Control panel on a robot mower's lid: keep water out from under it. The hatch above sheds rain, but a hose can reach the joint.

- The panel's foot is a rim 2.5 mm wide. Its outside measures 108 × 118 mm with 13 mm corners.
- Four screw posts inside the panel, 6.4 mm across, stand on the flat lid and hold the rim 1.2 mm above it. Their centres lie 68 and 100 mm apart; the outermost post edges come within 5.8 mm of the rim's outside.
- Between the screws the thin rim can bow, so only a light pressure is allowed.
- Hinge supports stand 4 mm ahead of the rim.
- Outdoor heat and frost. 100,000 mowers a year, one each.

The gap is fixed at 1.2 mm by the posts, and the rim must not be pushed up between them. That asks for something much softer than solid rubber: closed-cell EPDM sponge, which takes no water and stands weather. Cut from flat sheet on a steel-rule die, it needs no mould.

The sheet is 2 mm thick, so it is squeezed by 40 %. That is enough to follow a rim that bows a little.

The ring is 5 mm wide, twice the rim. It reaches 1 mm beyond the rim outside and 1.5 mm inside, so a slightly misplaced gasket still seals. Its outline is 110 × 120 mm with 14 mm corners, which leaves 3 mm to the hinge supports. The opening is 100 × 110 mm with 9 mm corners and clears the posts, which must stand on the lid itself.

The part in FreeCAD (millimetres):

```python
"""Panel gasket."""

import FreeCAD as App
import Part
from FreeCAD import Vector

GASKET_T = 2
PANEL_PLAN = [(-270, 0, 0), (-270, 59, 13), (-162, 59, 13), (-162, 0, 0)]


def box(x0, x1, y0, y1, radius):
    """A block of the gasket's thickness with rounded upright edges."""
    block = Part.makeBox(x1 - x0, y1 - y0, GASKET_T, Vector(x0, y0, 0))
    upright = [e for e in block.Edges if e.BoundBox.ZLength > GASKET_T / 2]
    return block.makeFillet(radius, upright)


PANEL_GASKET = [(x0 - out, x1 + out, -y - out, y + out, r + out) for (x0, y, r), (x1, _, _) in [PANEL_PLAN[1:3]] for out in (1, -4)]


def make_panel_gasket():
    """Closed-cell EPDM sponge, which follows the panel's wall between the screws."""
    return box(*PANEL_GASKET[0]).cut(box(*PANEL_GASKET[1]))


result = make_panel_gasket()
Part.show(result)
```
